Design the driving sprocket for one wheel of a pipe crawler. It sits on a drawn hexagon shaft, 11 mm across flats, and drives a 20-tooth sprocket through an 04C chain (pitch 6.35 mm, rollers 3.3 mm, 3.1 mm between inner plates, plates 6 mm high, 7.9 mm over the pins). The wheel must turn at 0.65 of the shaft's speed.

Measured along the shaft from this chain's plane, neighbouring chains run 8.8 mm to each side, and the parts stacked on the shaft begin 4.4 mm to each side. The case wall is 17.3 mm from the shaft's centre.

The shaft turns at up to 38 rpm in either direction and carries up to 7.9 N m, all of which may go to one wheel. The case is greased. 600 a year.

The ratio of 0.65 to a 20-tooth wheel gives 13 teeth, on a pitch radius of 13.3 mm. The outer edge of the chain then runs at 16.3 mm, 1 mm inside the wall. The worst pull is 7.9 N m / 13.3 mm = 600 N, borne by few teeth, so the sprocket is 42CrMo4.

It is turned from bar, the hexagon broached to 11.05 mm and the teeth milled. They are 2.8 mm wide, to enter the 3.1 mm between the chain's plates.

A 17 mm hub reaches 4.4 mm to each side. Its 8.8 mm length spaces the stack by itself, with no separate rings, and leaves 0.9 mm between neighbouring chains' pins. Over the hexagon's corners the hub still has 2.1 mm of wall, and the chain's plates pass clear above it. Both sides are alike, so it can't be fitted the wrong way round.

The part in build123d (millimetres):

```python
"""Lay sprocket."""

import math
from build123d import *

EDGE = 0.3  # lead-in of turned edges and seats
HEX_PLAY = 0.05  # broached hexagons over the drawn bar
LAY_HEX = 11
CHAIN_PITCH = 6.35
ROLLER_D = 3.3
TOOTH_W = 2.8
LAY_TEETH = 13
CHAIN_STEP, SPROCKET_HUB = 8.8, 17
CUT = Mode.SUBTRACT


def polar(r, angle, centre=(0, 0)):
    return centre[0] + r * math.cos(math.radians(angle)), centre[1] + r * math.sin(math.radians(angle))


def bolt_circle(r, count, start=0):
    return [polar(r, start + 360 * k / count) for k in range(count)]


def closed(stretches):
    """A face from single points and three-point arcs, joined by straight lines."""
    stretches, edges = [[Vector(p) for p in s] for s in stretches], []
    for this, following in zip(stretches, stretches[1:] + stretches[:1]):
        if len(this) == 3:
            edges.append(Edge.make_three_point_arc(*this))
        if (this[-1] - following[0]).length > 1e-6:
            edges.append(Edge.make_line(this[-1], following[0]))
    face = Face(Wire(edges))
    return face if face.normal_at().Z > 0 else -face


def outline(corners):
    """A polygon; a corner's third number rounds it."""
    stretches = []
    for k, corner in enumerate(corners):
        p = Vector(corner[:2])
        if len(corner) == 2:
            stretches.append([p])
            continue
        a, b = [(Vector(corners[i % len(corners)][:2]) - p).normalized() for i in (k - 1, k + 1)]
        half, r = math.acos(a.dot(b)) / 2, corner[2]
        stretches.append([p + a * (r / math.tan(half)), p + (a + b).normalized() * (r / math.sin(half) - r), p + b * (r / math.tan(half))])
    return closed(stretches)


def wrapped(circles):
    """Where a band laid anticlockwise round circles meets each, as an angle, and how far it turns on it."""
    normals = [math.degrees(math.atan2(b[1] - a[1], b[0] - a[0]) - math.acos((a[2] - b[2]) / math.dist(a[:2], b[:2])))
               for a, b in zip(circles, circles[1:] + circles[:1])]
    return [(normals[k - 1], (normals[k] - normals[k - 1]) % 360 - (360 if r < 0 else 0)) for k, (_, _, r) in enumerate(circles)]


def wrap(circles):
    """The outline of a band laid anticlockwise round circles (x, y, radius); a negative radius is a hollow."""
    return closed([[polar(r, start + turn * share, (x, y)) for share in (0, 0.5, 1)] for (x, y, r), (start, turn) in zip(circles, wrapped(circles))])


def corners_of(across_flats):
    return across_flats / math.cos(math.radians(30))


def hexagon(across_flats):
    return outline(bolt_circle(corners_of(across_flats) / 2, 6))


def pad(face, start, end, plane=Plane.XY, mode=Mode.ADD):
    extrude(plane.offset(start) * face, end - start, dir=plane.z_dir, mode=mode)


def pocket(face, start, end, plane=Plane.XY):
    pad(face, start, end, plane, CUT)


def steps(z, *stages):
    """Points (radius, z) of stages (diameter, end) or cones (diameter, diameter, end)."""
    points = []
    for *diameters, end in stages:
        points += [p for p in ((diameters[0] / 2, z), (diameters[-1] / 2, end)) if p not in points[-1:]]
        z = end
    return points


def turned(outside, inside=None, edge=EDGE):
    """Revolves a profile about z and chamfers its square edges; inside is a profile too, or a bore's diameter."""
    if not isinstance(inside, list):
        inside = steps(outside[0][1], (inside or 0, outside[-1][1]))
    ring, points = [Vector(p) for p in outside + inside[::-1]], []
    for before, p, after in zip(ring[-1:] + ring, ring, ring[1:] + ring[:1]):
        a, b = p - before, after - p
        if edge and p.X > 0 and a.normalized().cross(b.normalized()).Z > 0.999 and min(a.length, b.length) > 2.5 * edge:
            points += [p - a.normalized() * edge, p + b.normalized() * edge]
        else:
            points.append(p)
    revolve(Plane.XZ * closed([[p] for p in points]), Axis.Z)


def chain_radius(teeth):
    return CHAIN_PITCH / 2 / math.sin(math.pi / teeth)


def sprocket_tip(teeth):
    return round(2 * chain_radius(teeth) + ROLLER_D, 1)


def cut_sprocket(teeth, middle):
    """Roller seats with straight flanks, one of them on +x."""
    r, seat_r = chain_radius(teeth), ROLLER_D / 2 + 0.05
    gap = wrap([(r, 0, seat_r), (r + 3, 0, seat_r + 3 * math.sin(math.radians(28)))])
    add([Rot(0, 0, 360 * k / teeth) * Pos(0, 0, middle - TOOTH_W / 2) * Solid.extrude(gap, (0, 0, TOOTH_W)) for k in range(teeth)], mode=CUT)


teeth = LAY_TEETH
half = CHAIN_STEP / 2
middle = 0
across_flats = LAY_HEX

with BuildPart() as sprocket:
    turned(steps(-half, (SPROCKET_HUB, middle - TOOTH_W / 2), (sprocket_tip(teeth), middle + TOOTH_W / 2), (SPROCKET_HUB, half)))
    cut_sprocket(teeth, middle)
    pocket(hexagon(across_flats + HEX_PLAY), -half, half)

result = sprocket.part
```
